In a small wheel hub, a sleeve keeps the inner rings of two ball bearings apart while the axle's nut clamps them.

1. The axle is 25 mm in diameter.
2. The bearings are 25 × 52 × 15 mm; their inner rings are 33.6 mm across at the faces, with 0.6 mm chamfers at the bore.
3. The hub's shoulders hold the outer rings exactly 32 mm apart.
4. Between those shoulders the hub's bore is 46 mm. It turns, and the sleeve stands still.
5. The M16 nut clamps the rings with 25 kN.
6. Tightening the nut must not load the balls sideways.
7. The space is sealed and greased.

A year's production takes 600.

The length decides everything here. If the sleeve were shorter than the distance between the hub's shoulders, the nut would squeeze the balls; if longer, the second bearing would not reach its shoulder. So it is 32 mm, the same as the hub, with both ends faced square. The two lengths must agree within a few hundredths.

The bore is 25.2 mm, an easy slide over the axle. The outside is 31 mm: it bears on the inner rings only, stays clear of the bearings' seals, and leaves 7.5 mm to the turning hub.

Between the ring's chamfer and the sleeve's own, 177 mm² touch, so 25 kN press with 141 MPa. S235 takes that with a factor of 1.7. The chamfers, 0.4 mm, keep burrs off the rings. Turned from bar and zinc plated, it needs nothing else.

The part in CadQuery (millimetres):

```python
"""Bearing spacer."""

import cadquery as cq

HUB_LONG = 62
BEARING_W = 15

result = (
    cq.Workplane("XY")
    .circle(15.5)
    .extrude(HUB_LONG - 2 * BEARING_W)
    .edges("%CIRCLE")
    .chamfer(0.4)
    .faces(">Z")
    .workplane(origin=(0, 0, 0))
    .hole(2 * 12.6)
)
```
